Three of these carry supply and signal through the M8 plug of a sensor, which makes 15,000 a year. Lengths run from the pin's tip.

- The cordset's socket takes a 1 mm pin over the first 5.5 mm and must find it easily.
- A plastic body is moulded round the pin from 5.5 to 8.5 mm. The pin must not shift in it under 8.3 N of plugging force.
- Behind the body, from 8.7 mm, a lamp's face lies 0.7 mm from the pin's axis. On the other side a metal shell's bore is 0.8 mm from it. Neither may be touched.
- The shell ends at 13.5 mm. A thin lead is soldered along the pin's side beyond it, with a lap of 1.5 mm that starts 0.5 mm clear of the shell.
- Current 0.215 A, many matings, −20 to 60 °C.

At 15,000 a year a small pin with a collar is best cold headed from wire. C260 brass takes the forming well, and gold plating over nickel keeps the contact resistance low through many matings.

The front is 1 mm across with a 0.4 mm radius at the tip, which leads it into the socket. A collar of 1.3 mm, 0.8 mm long, starts at 6.5 mm and is locked in the moulded body. Under 8.3 N it bears on 0.54 mm², or 15 MPa.

From 7.6 to 8.0 mm a cone reduces the pin to a 0.6 mm tail, still inside the plastic. A full 1 mm pin would leave only 0.2 mm to the lamp and 0.3 mm to the shell. The tail leaves 0.4 and 0.5 mm.

The total length is 15.5 mm: the shell's end at 13.5, plus 0.5 mm clear and the 1.5 mm lap.

The model, in FreeCAD:

```python
"""Contact pin."""

import math
import FreeCAD as App
import Part
from FreeCAD import Vector

PIN_D = 1
PIN_TIP_R = 0.4
PIN_L, PIN_COLLAR_D, PIN_COLLAR_L, PIN_COLLAR_X = 15.5, 1.3, 0.8, 6.5  # the tails end 2 behind the shell and 1 short of where the sensor's housing narrows
TAIL_D, TAIL_X, TAIL_CONE = 0.6, 7.6, 0.4  # the solder tail clears the yellow lamp's terminals


def make_contact_pin():
    tip_start = Vector(0, PIN_D / 2 - PIN_TIP_R, 0)
    tip_end = Vector(PIN_TIP_R, PIN_D / 2, 0)
    tip_mid = Vector(PIN_TIP_R * (1 - math.sqrt(0.5)), PIN_D / 2 - PIN_TIP_R * (1 - math.sqrt(0.5)), 0)
    tip = Part.Arc(tip_start, tip_mid, tip_end).toShape()
    outline = Part.makePolygon([
        tip_end,
        Vector(PIN_COLLAR_X, PIN_D / 2, 0),
        Vector(PIN_COLLAR_X, PIN_COLLAR_D / 2, 0),
        Vector(PIN_COLLAR_X + PIN_COLLAR_L, PIN_COLLAR_D / 2, 0),
        Vector(PIN_COLLAR_X + PIN_COLLAR_L, PIN_D / 2, 0),
        Vector(TAIL_X, PIN_D / 2, 0),
        Vector(TAIL_X + TAIL_CONE, TAIL_D / 2, 0),
        Vector(PIN_L, TAIL_D / 2, 0),
        Vector(PIN_L, 0, 0),
        Vector(0, 0, 0),
        tip_start,
    ])
    section = Part.Face(Part.Wire([tip] + outline.Edges))
    return section.revolve(Vector(0, 0, 0), Vector(1, 0, 0), 360)


result = make_contact_pin()
Part.show(result)
```
